A palletizing robot stands on a welded pedestal with four legs, each 140 mm square. This rail joins two legs along the longer side, where their facing sides are 1,346 mm apart; the same piece serves directly under the top plate and again 407 mm lower. At the upper level two cross members, 90 mm high and 120 mm wide, butt against its inner side with their tops level with its own, centred 208 and 1,028 mm from one leg, and in an emergency stop one can push down and the other pull up, with 26 kN each. The pedestal is hosed every night, and 1,600 rails are needed a year.

The load enters from the side, so the rail is twisted as well as bent, and a closed section suits both. I use S235 box section, 120 mm wide, 80 mm high, with 8 mm walls. The cross members are to have the same height, but the rail's corners are rounded to 12 mm, so only their upright walls meet a flat side. At their top and bottom walls a groove is left, under 1 mm wide at the root and 12 mm at the outside. Both grooves must be filled with weld, and the upper one ground flush before the top plate goes on.

The worse load point is 318 mm from a leg. Taking the ends as free to turn, and leaving out the other load, which relieves this one, 26 kN × 318 × 1,028 / 1,346 gives 6.3 kNm. The section modulus is about 68 cm³, so the stress is 93 MPa, two fifths of yield.

A height of 90 mm would lower that to 80 MPa, but 120 × 90 mm is not a standard size, and would have to be rolled to order. 120 × 80 × 8 mm is standard. Cross members 90 mm high would reach 10 mm below this rail, and their bottom walls would have nothing to be welded to. So I ask their designer to change them to 120 × 80 × 8 mm too, with their tops still level.

The rail is sawn square to 1,346 mm, with no holes or machining, and painted with the welded pedestal. The lower rails only tie the legs and would do with less, but one piece for both levels keeps a single saw setting.

The part in OpenSCAD (millimetres):

```openscad
// Long rail, lying along x; the origin is at the middle of its length and section, 673 mm from each leg.

$fn = 96;

TOP_FRONT = -770;
TOP_REAR = 880;
LEG = 140;
RAIL_WIDTH = 120;  // 120 x 80 x 8 is a standard section
RAIL_HEIGHT = 80;
TUBE_WALL = 8;
TUBE_CORNER = 12;
LEG_YS = [TOP_FRONT + 12 + LEG / 2, TOP_REAR - 12 - LEG / 2];
LONG_RAIL = LEG_YS[1] - LEG_YS[0] - LEG;
width = RAIL_WIDTH;
height = RAIL_HEIGHT;
wall = TUBE_WALL;
corner = TUBE_CORNER;
length = LONG_RAIL;

module rounded_rectangle(width, height, radius) {
    offset(r = radius)
        square([width - 2 * radius, height - 2 * radius], center = true);
}

rotate([90, 0, 90])
    linear_extrude(height = length, center = true)
        difference() {
            rounded_rectangle(width, height, corner);
            rounded_rectangle(width - 2 * wall, height - 2 * wall, corner - wall);
        }
```
